Two grease ports on a servo cylinder need closing, one in the front flange and one in the barrel, both aluminium. With 600 cylinders a year that makes 1,200 plugs.

Measured from the outer surface, each port has a flat seat 10.5 mm across and 2 mm deep, then an M8 x 1 thread down to 10 mm. In the barrel the thread breaks through into the bore at 10 mm, where a plastic block slides past, so nothing may reach that far. Outside, nothing may stand proud, because brackets may lie against these faces.

The customer takes the plug out at each greasing with an ordinary screwdriver. It keeps dust out and grease in; there is no pressure behind it. Indoor use.

Between the seat at 2 mm and the barrel's bore at 10 mm there are 8 mm. I make the shank 6.5 long, so its end stays 1.5 mm short of the bore.

The head is 10 mm across and 2 high, flush in its seat. A screwdriver slot 1.2 wide and 1.2 deep leaves 0.8 mm of head below it, enough for a plug that is only nipped up.

Under the head the thread gives way to a neck, 6.6 mm across and 1.5 long, so that the head can sit flat on its seat. A 0.7 mm chamfer starts the fine thread by hand.

Free-cutting brass turns quickly from bar and does not rust in the aluminium. The thread is cut first, then the plug is parted off, its head faced and slotted, and the batch tumbled to take off burrs.

The part in build123d (millimetres):

```python
"""Grease plug. z = 0 is the underside of its head, on the port's seat 2 mm below the outer surface; z points out of the port."""

from build123d import *

plug_head_d, plug_head_h, plug_slot_w, plug_slot_h = 10, 2, 1.2, 1.2
plug_thread = 8
plug_l = 6.5
plug_neck_d = 6.6
plug_neck_l = 1.5
plug_lead_in = 0.7
UNDER = (Align.CENTER, Align.CENTER, Align.MAX)


def section(*corners):
    """The half section of a round piece, from (diameter, height) corners."""
    with BuildSketch(Plane.XZ) as half:
        with BuildLine():
            Polyline(*[(d / 2, z) for d, z in corners], close=True)
        make_face()
    return half.sketch


length = plug_l

with BuildPart() as plug:
    revolve(section((0, -length), (plug_thread - 2 * plug_lead_in, -length), (plug_thread, plug_lead_in - length), (plug_thread, -plug_neck_l), (plug_neck_d, -plug_neck_l),
                    (plug_neck_d, 0), (plug_head_d, 0), (plug_head_d, plug_head_h), (0, plug_head_h)), Axis.Z)
    with Locations((0, 0, plug_head_h)):
        Box(plug_head_d + 1, plug_slot_w, plug_slot_h, align=UNDER, mode=Mode.SUBTRACT)

result = plug.part
```
